- Joins a protective earth wire to the turning head of a robot, whose aluminium plate is anodised and so insulates.
- Datum: underside of the head plate; radii from the turning axis.
- Plate: two M3 x 14 screws come down through it, 19 mm apart, square to the radius and with their middle at 118.5 mm. They reach 5.4 mm below the plate. A serrated washer 0.4 mm thick goes between at each screw.
- Wire: a ring terminal for 1.5 mm², 8 mm across, is screwed on from below with an M4 x 6. Washer and terminal take 1.3 mm. The wire arrives from the axis.
- Room: column flange up to radius 93 mm, moving cover from 127.5 mm. A fixed cover's rim, radius 120.5 to 122.5 mm, but only 118 to 120 mm from the axis at two opposite flats, comes up to 12 mm below the plate.
- It carries current only in a fault, and must keep good contact for the robot's life.
- Volume: 300 a year.

An earth joint needs bare metal that stays conductive and holds a thread. Free-cutting brass does both, and a piece sawn from flat bar needs only three tapped holes.

The bar is 6 mm thick, which gives the M3 screws 5 mm of thread without their tips coming through, and the M4 screw 4.7 mm. With its washers it ends 6.4 mm below the plate, well above the fixed cover's rim.

It is 28 mm long, so 4.5 mm remain beyond each M3 centre, and 15 mm wide. Its corners stay about 3 mm inside the moving cover.

The M4 hole lies midway between the other two but 5 mm further in. The terminal then ends at radius 117.5 mm, inside the fixed cover's rim, by 0.5 mm even at its flats, and its wire leads straight to the column.

Current doesn't set the size: beside the M4 hole there are 11 × 6 = 66 mm² of brass for a 1.5 mm² wire.

The model, in FreeCAD:

```python
"""Earth bar. Bonds the turning parts to the earth core.

The origin is on the bar's lower face, midway between the M3 holes: 6.4 mm below the head plate
and 118.5 mm from the turning axis. x points away from that axis, z up to the plate.
"""

import FreeCAD as App
import Part
from FreeCAD import Vector

SIDES = (-1, 1)
EARTH_PITCH = 19
EARTH_T = 6
EARTH_W, EARTH_L, EARTH_STUD = 15, 28, -5  # the lug's screw stands further in


def drill(shape, d, depth, mouths):
    return shape.cut([Part.makeCylinder(d / 2, depth, mouth) for mouth in mouths])


part = Part.makeBox(
    EARTH_W, EARTH_L, EARTH_T, Vector(EARTH_STUD / 2 - EARTH_W / 2, -EARTH_L / 2, 0)
)
part = drill(part, 3, EARTH_T, [Vector(0, s * EARTH_PITCH / 2, 0) for s in SIDES])
part = drill(part, 4, EARTH_T, [Vector(EARTH_STUD, 0, 0)])

result = part
Part.show(result)
```
